A belt links a motor to a drum whose axis is 82 mm lower, and both pulleys run in front of a 12 mm steel plate. This part spaces the motor's mounting plate off that steel plate and leaves the belt free. Heights are from the drum's axis.

The pulleys are 14 mm wide, begin 4 mm off the steel plate, and measure 27 and 51 mm over their flanges. The mounting plate is 88 mm wide and slides up and down on four M5 screws, at heights of 64 and 100 mm and 37 mm either side. The steel plate has M4 threads 37 mm either side at 42 and 118 mm. The lower two also hold a cylinder's bracket, whose 14 mm high foot lies on this part; the cylinder pulls it outward with 294 N at height 0. Required: 40 a year.

The pulleys end 18 mm off the steel plate, so a depth of 20 mm leaves 2 mm before the motor's plate. The belt has to leave downward, which makes the part an arch: two legs and a top bar, each 16 mm wide, round a 56 mm opening. That passes the belt and the small pulley with room to spare.

The legs carry all the screws on one line, 37 mm out. Four M5 threads take the sliding motor plate. The upper M4 screws are sunk, clear of the motor plate as it slides, and hold the seat by themselves until the cylinder's bracket goes on. The lower holes are plain, because their screws come through the bracket as well. Prying about the foot's top edge, each of those sees about 1.0 kN (294 N x 49 / 7 / 2), or 117 MPa in an M4.

C45 keeps the legs stiff under that pull. It is milled from one side, with 7 mm radii in the opening's corners, and nickel-plated.

The model, in CadQuery:

```python
"""Motor seat. A frame round the motor's pulley, open below for the belt."""

import math
import cadquery as cq


def pm(size, about=0):
    return about - size, about + size


PITCH = {3: 0.5, 4: 0.7, 5: 0.8, 6: 1, 8: 1.25, 10: 1.5, 12: 1.75, 16: 2, 24: 3}
TAP_DRILL = {3: 2.5, 4: 3.3, 5: 4.2, 6: 5, 8: 6.8, 10: 8.5, 12: 10.2, 16: 14, 24: 21}
CLEAR = {3: 3.4, 4: 4.5, 5: 5.5, 6: 6.6, 8: 9, 10: 11, 16: 17.5}
SINK_D = {3: 6.5, 4: 8, 5: 10, 6: 11, 8: 15, 10: 18, 16: 26}
SINK = {3: 3.5, 4: 4.5, 5: 5.5, 6: 6.5, 8: 9, 10: 11, 16: 17}
DRILL_POINT = 140
MOTOR_RISE, SEAT_W, SEAT_T, SEAT_Z, SEAT_INNER = 82, 88, 20, (33, 125), (28, 109)
SEAT_SCREW_X = pm(37)
SEAT_SCREW_Z = (42, 118)
SLOT_Z = pm(18, MOTOR_RISE)


def tapped(m, depth):
    """A blind thread, drilled two pitches deeper, that ends in the drill's point."""
    r, drill = m / 2, TAP_DRILL[m] / 2
    end = depth + 2 * PITCH[m]
    tip = end + drill / math.tan(math.radians(DRILL_POINT / 2))
    return (
        cq.Workplane("XZ")
        .polyline([(0, 0), (r, 0), (r, -depth), (drill, -depth), (drill, -end), (0, -tip)])
        .close()
        .revolve(360, (0, 0), (0, 1))
        .val()
    )


(a, top), b = SEAT_INNER, SEAT_W / 2
shape = [(-b, SEAT_Z[0]), (-a, SEAT_Z[0]), (-a, top), (a, top), (a, SEAT_Z[0]), (b, SEAT_Z[0]), (b, SEAT_Z[1]), (-b, SEAT_Z[1])]
thread = tapped(5, 10)

result = (
    cq.Workplane("XZ", origin=(0, -SEAT_T, 0))
    .polyline(shape)
    .close()
    .extrude(-SEAT_T)
    .edges("|Y")
    .filter(lambda e: abs(e.Center().z - top) < 0.01)
    .fillet(7)
    .pushPoints([(x, SEAT_SCREW_Z[0]) for x in SEAT_SCREW_X])
    .hole(CLEAR[4], SEAT_T)
    .pushPoints([(x, SEAT_SCREW_Z[1]) for x in SEAT_SCREW_X])
    .cboreHole(CLEAR[4], SINK_D[4], SINK[4], SEAT_T)
    .pushPoints([(x, z) for x in SEAT_SCREW_X for z in SLOT_Z])
    .cutEach(lambda loc: thread.moved(loc), True)
)
```
